Background: a column turns by hand through a full circle, and this part, fixed under its steel flange, ends the turn in both directions by pushing over a tipping stop. Heights count down from the flange's underside.

- The stop pivots on a pin 56 mm down, at a radius of 207 mm.
- Its finger is 16 mm wide and 20 thick, with straight sides to 40 mm from the pin and a round end at 48. It tips 28° each way and is then solid.
- The column must come to rest 1° past the stop's centre, from either side.
- The top of a fixed disc lies 41 mm down; a bearing ring fills the space inside a radius of 190 mm.
- Sideways force when someone shoves the load: 4.7 kN.
- One per machine, 60 machines a year.

The tipped finger leans 28°, so both flanks of the peg lean 28° too, and contact is a face about 10 mm long instead of an edge. That makes the peg a trapezium: 26 mm high, 5.8 wide at the tip and 33.5 at the root. The tip's width follows from the stopping angle, with 0.2 mm of play.

At 26 mm it overlaps the upright finger by 18 mm and still passes 15 above the disc. It is 20 mm thick like the finger, which keeps it 7 mm clear of the bearing ring.

The force acts about 21 mm below the flange: 4.7 kN × 21 mm = 0.1 kN·m, or 27 N/mm² at the root. It is laser-cut from S355, which welds straight to the flange.

The model, in CadQuery:

```python
"""Slew peg, lying flat: the flange's underside is y = 0, down is -y, and z runs outward through the thickness.

HUB_Z, RING_Z and FLANGE_Z count up from the underside of the floor plate, on which the fixed disc lies.
"""

import math
import cadquery as cq

PLATE_T = 20
DISC_T = 30
HUB_T = 12
SEAT_DEEP = 8
HUB_Z = PLATE_T + DISC_T - SEAT_DEEP
SLEW, TUMBLE = 181, 28  # a peg under the column tips a tumbler either way, so the slew stops just past a full turn
TUMBLER_R = 207
TUMBLER_T = 20
PEG_H = 26
TUMBLER_FINGER = (16, 40)
TUMBLER_PLAY = 0.2
RING_H = 40
RING_Z = HUB_Z + HUB_T
FLANGE_PILOT = 3
FLANGE_Z = RING_Z + RING_H - FLANGE_PILOT


def sin(angle):
    return math.sin(math.radians(angle))


def cos(angle):
    return math.cos(math.radians(angle))


def tan(angle):
    return math.tan(math.radians(angle))


above = FLANGE_Z - PEG_H - PLATE_T - DISC_T / 2
tip = above * tan(TUMBLE) - TUMBLER_FINGER[0] / 2 / cos(TUMBLE) - (TUMBLER_R + TUMBLER_T / 2) * sin(SLEW - 180) - TUMBLER_PLAY
root = tip + PEG_H * tan(TUMBLE)

# each flank lies flat on the tipped tumbler's finger
peg = (
    cq.Workplane("XY")
    .polyline([(-tip, -PEG_H), (tip, -PEG_H), (root, 0), (-root, 0)])
    .close()
    .extrude(TUMBLER_T)
)

result = peg
```
